A lidar scans level with the floor from the nose of an indoor robot, and its tilt has to be set at assembly. This part lies between the scanner and the bridge below it. Datum: the scan axis; x left, y rearward.

- Scanner: 0.5 kg, 90 mm square base, four M4 threads 10 mm deep at x ±32, y ±32, open downward.
- Three upright M5 studs from the bridge, at (-58, -4), (-58, 38) and (58, 13), with nuts of 8 mm across flats.
- 15 mm are free between bridge and part.
- Ultrasonic heads stand in front on both sides: forward of y -33, stay within 67 mm of the centre.
- Dark surface, since it shows through the scanner's slot.
- 100 a year.

Three points define a plane, so nuts above and below the part on each stud set the tilt without twisting it. I use a flat 5 mm plate of 5052, laser cut, tumbled and anodised black. Nothing needs bending.

It is 136 mm wide, which puts the studs outside the scanner's base with room for a spanner, and leaves 10 mm from stud to edge. It reaches from y -40 to 49. The corners are rounded to 12 mm, which draws the front ones back from the ultrasonic heads.

The stud holes are 5.5 mm, so the plate can tilt on the studs without binding. The scanner's screws come from below, and 12 mm screws reach 7 mm into its threads.

A sixth of a turn moves a nut 0.13 mm. Across the 116 mm between the sides that shifts the beam 11 mm at 10 m. Fore and aft the studs are only 42 mm apart, so that setting is coarser, about 32 mm.

The model, in OpenSCAD:

```openscad
// Lidar plate. The scan axis stands at x = 0, y = LIDAR_Y, and the underside lies at z = 0.

$fn = 96;

LIDAR_Y = -185;
LIDAR_SCREW = 32;
PLATE_T = 5;
PLATE_HALF = 68;
PLATE_Y = [-225, -136];
PLATE_R = 12;
LEVEL_STUDS = [[-58, -189], [-58, -147], [58, -172]];
CLEAR_M4 = 4.5;
CLEAR_M5 = 5.5;
SIDES = [1, -1];

eps = 0.01;

// The corners of a rectangular pattern about x, y.
function four(dx, dy, x = 0, y = 0) =
    [for (s = SIDES, t = SIDES) [x + s * dx, y + t * dy]];

module holes(points, d) {
    for (p = points)
        translate([p[0], p[1], -eps])
            cylinder(d = d, h = PLATE_T + 2 * eps);
}

module plate() {
    difference() {
        linear_extrude(PLATE_T)
            translate([0, (PLATE_Y[0] + PLATE_Y[1]) / 2])
                offset(r = PLATE_R)
                    square([2 * (PLATE_HALF - PLATE_R),
                            PLATE_Y[1] - PLATE_Y[0] - 2 * PLATE_R], center = true);
        holes(four(LIDAR_SCREW, LIDAR_SCREW, y = LIDAR_Y), CLEAR_M4);
        holes(LEVEL_STUDS, CLEAR_M5);
    }
}

plate();
```
